Pulled forward by 1.8 mm, this piece frees an optical module from the two spring flaps of its cage, then draws the module out with 30 N; 50,000 are needed a year. Measured from the module's rear tip, centreline and heat-sink face, it straddles a nose 15.0 wide and 9.4 high and runs back in side grooves 1.4 to 7.1 high, open at 9.175 off centre, floors sinking from 8.55 at 41.2 to 7.65 at 38.6. The flaps rest before shoulders at 33.8, whose square faces end 8.9 off centre and are slotted from 3.0 to 5.5 high back to 31.0; stop pockets 0.7 deep lie above and below the grooves from 37.5 to 33.8. Two 1.8 mm coil springs, 4.15 off centre at height 8.6, push it rearward at 63.75 with up to 2.7 N each, and pull plates fit outside its flanks, 8.3 off centre, on 0.85 mm shanks at 65.7 (height 7.7) and 64.5 (height 3.7), with their lower rear edges at 63.9. The springs lie in troughs in the nose's top, whose floors have openings 1.4 wide; behind them, slots 0.9 wide run back to 62.2. Openings and slots reach down to height 7.3.

One strip of 0.5 mm stainless steel 304 does everything, bent in a progressive die with inside radii of 0.5 mm. A flat bridge crosses the nose and two arms, 5.5 mm tall, fill the grooves with 0.1 mm of play above and below.

Near the shoulders each arm dips inward to make room for the flap, then curls out on a 30 degree ramp. After 1.8 mm of travel the curl has lifted the flap to about 9.1 mm off centre, past the square face. The tips are 2.1 mm tall, to pass through the slots.

Lugs 0.7 mm high, above and below each arm, meet the pocket ends at both ends of travel. At 30 N they bear about 30 / (4 x 0.4 x 0.5) = 38 MPa.

Two catches, lanced from the bridge, hang behind the springs. Each is 0.9 mm wide along the push. At a 1.2 mm lever, 2.7 N twists its root in the bridge with about 2.7 x 1.2 / (0.24 x 0.9 x 0.5²) = 60 MPa of shear; with 30 MPa of bending there, that makes at most about 110 MPa, against a yield strength of 205 MPa. The shank holes are countersunk inside, so that the tails clear the nose.

The model, in CadQuery:

```python
"""Latch slider. x = 0 is the module's rear tip, with the nose towards -x; the heat-sink face is at z = 2.5."""

from math import cos, radians, sin, tan
import cadquery as cq

HALF = 18.35 / 2
STOP_X = -4.2
LATCH_X = STOP_X - 29.6
BREAK_R = 0.2
PLAY = 0.1
GAP = 0.2
NOSE_TOP = 11.9
SHEET = 0.5
BEND_R = 0.5
GROOVE_Z = 3.9
GROOVE_TOP = 9.6
TIP_X, TIP_Z, TIP_TOP = -31.0, 5.5, 8.0
LUG_X, LUG_H = -35.7, 0.7
SLIDER_X, SLIDER_END, SLIDER_HALF, SLIDER_TOP, SLIDER_Z = -67.0, -61.3, 8.3, 12.6, 3.0
PLATE_Y, ARM_Y, DIP_Y = SLIDER_HALF - SHEET / 2, 8.9, 8.0
JOG_X, JOG_ANGLE, RAMP_X, DIP_X = -60.9, 50, -39.0, -36.4
CURL_X, CURL_ANGLE, CURL_RISE, CURL_FALL, CURL_END = -33.6, 30, 0.95, 15, 0.85
CATCH_MID, CATCH_W, CATCH_ROOT, CATCH_Z, SLIT, WINDOW_Y = -63.3, 0.9, 4.9, 10.1, 0.6, 1.7
STUD_X = -64.5
STUD_Z = 6.2
DIMPLE_X, DIMPLE_Z, DIMPLE_D, DIMPLE_H = -63.3, 4.1, 0.5, 0.3
RIVET_X = -65.7
RIVET_Z = 10.2
RIVET_D = 0.85
RIVET_SINK = 1.5
CHANNEL_Y = CATCH_ROOT - BEND_R - SHEET / 2
ARM_Z, ARM_TOP = GROOVE_Z + PLAY, GROOVE_TOP - PLAY
PLATE_TOP = SLIDER_TOP - SHEET - BEND_R
SLIDER_LOWER = [(SLIDER_X, PLATE_TOP), (SLIDER_X, 6.7, 0.2), (-66.4, 6.4, 0.3), (-65.5, 5.3, 1), (-64.5, SLIDER_Z, 0.4), (-61.7, SLIDER_Z, 0.4),
                (-61.5, ARM_Z, 0.25), (LUG_X, ARM_Z, 0.1), (LUG_X, ARM_Z - LUG_H, 0.2), (LATCH_X, ARM_Z - LUG_H, 0.2),
                (LATCH_X, TIP_Z + GAP, 0.2), (TIP_X, TIP_Z + GAP)]
SLIDER_UPPER = [(TIP_X, TIP_TOP - GAP), (LATCH_X, TIP_TOP - GAP, 0.2), (LATCH_X, ARM_TOP + LUG_H, 0.2), (LUG_X, ARM_TOP + LUG_H, 0.2),
                (LUG_X, ARM_TOP, 0.1), (SLIDER_END, ARM_TOP, 0.2), (SLIDER_END, PLATE_TOP)]


def profile(points, plane="XY", origin=(0, 0, 0)):
    """A closed outline through points (u, v) or (u, v, corner radius)."""
    outline = cq.Workplane(plane, origin=origin)
    corners = [cq.Vector(p[0], p[1]) for p in points]
    for i, corner in enumerate(corners):
        radius = points[i][2] if len(points[i]) > 2 else 0
        back = (corners[i - 1] - corner).normalized()
        onward = (corners[(i + 1) % len(corners)] - corner).normalized()
        half_angle = back.getAngle(onward) / 2
        reach = radius / tan(half_angle)
        start = corner + back * reach
        outline = outline.lineTo(start.x, start.y) if i else outline.moveTo(start.x, start.y)
        if radius:
            middle = corner + (back + onward).normalized() * (radius / sin(half_angle) - radius)
            end = corner + onward * reach
            outline = outline.threePointArc((middle.x, middle.y), (end.x, end.y))
    return outline.close()


def strip(points, plane="XY", origin=(0, 0, 0), thickness=SHEET, radius=BEND_R):
    """The section of bent sheet along its middle line."""
    path = [cq.Vector(*p) for p in points]
    normals = [cq.Vector(a.y - b.y, b.x - a.x).normalized() for a, b in zip(path, path[1:])]
    left, right = [], []
    for p, n, m in zip(path, normals[:1] + normals, normals + normals[-1:]):
        shift = (n + m) * (thickness / 2 / (1 + n.dot(m)))
        turn = n.cross(m).z
        if turn > 0:
            left_r, right_r = radius, radius + thickness
        elif turn < 0:
            left_r, right_r = radius + thickness, radius
        else:
            left_r, right_r = 0, 0
        left.append((p.x + shift.x, p.y + shift.y, left_r))
        right.append((p.x - shift.x, p.y - shift.y, right_r))
    return profile(left + right[::-1], plane, origin)


def arm_path():
    """The middle line of an arm, seen from above: jog, dip for the cage's flap, and the curl that lifts it."""
    crest = (CURL_X + CURL_RISE / tan(radians(CURL_ANGLE)), DIP_Y + CURL_RISE)
    return [(SLIDER_X, PLATE_Y), (JOG_X, PLATE_Y), (JOG_X + (ARM_Y - PLATE_Y) / tan(radians(JOG_ANGLE)), ARM_Y), (RAMP_X, ARM_Y), (DIP_X, DIP_Y),
            (CURL_X, DIP_Y), crest, (crest[0] + CURL_END * cos(radians(CURL_FALL)), crest[1] - CURL_END * sin(radians(CURL_FALL)))]


def dimple(y):
    """The dimple's cone, standing on the plane at y."""
    return cq.Workplane(obj=cq.Solid.makeCone(DIMPLE_D / 2 + DIMPLE_H, DIMPLE_D / 2, DIMPLE_H,
                                              cq.Vector(DIMPLE_X, y, DIMPLE_Z), cq.Vector(0, 1, 0)))


deck, bend = SLIDER_TOP - SHEET / 2, BEND_R + SHEET / 2

side_view = profile(SLIDER_LOWER + SLIDER_UPPER, "XZ").extrude(2 * HALF, both=True)
bridge = strip([(0, deck), (PLATE_Y, deck), (PLATE_Y, deck - 2 * bend)], "YZ", (SLIDER_X, 0, 0)).extrude(SLIDER_END - SLIDER_X)
slider = strip(arm_path()).extrude(SLIDER_TOP).intersect(side_view).union(bridge)

# spring catch, lanced from the bridge
window = (
    cq.Workplane("XY", origin=(CATCH_MID, (CATCH_ROOT + WINDOW_Y) / 2, NOSE_TOP))
    .rect(CATCH_W + 2 * SLIT, CATCH_ROOT - WINDOW_Y)
    .extrude(SLIDER_TOP - NOSE_TOP)
)
catch = (
    strip([(CATCH_ROOT + bend, deck), (CHANNEL_Y, deck), (CHANNEL_Y, CATCH_Z)], "YZ", (CATCH_MID, 0, 0))
    .extrude(CATCH_W / 2, both=True)
    .faces("<Z").edges("|Y").fillet(BREAK_R)
)
slider = slider.cut(window).union(catch)

# dimple that backs the pull plate's rear edge, and the holes for the two shanks
slider = slider.union(dimple(SLIDER_HALF)).cut(dimple(SLIDER_HALF - SHEET))
slider = (
    slider.copyWorkplane(cq.Workplane("XZ", origin=(0, SLIDER_HALF - SHEET, 0)))
    .pushPoints([(RIVET_X, RIVET_Z), (STUD_X, STUD_Z)])
    .cskHole(RIVET_D, RIVET_SINK, 90)
)

result = slider.mirror("XZ", union=True)
```
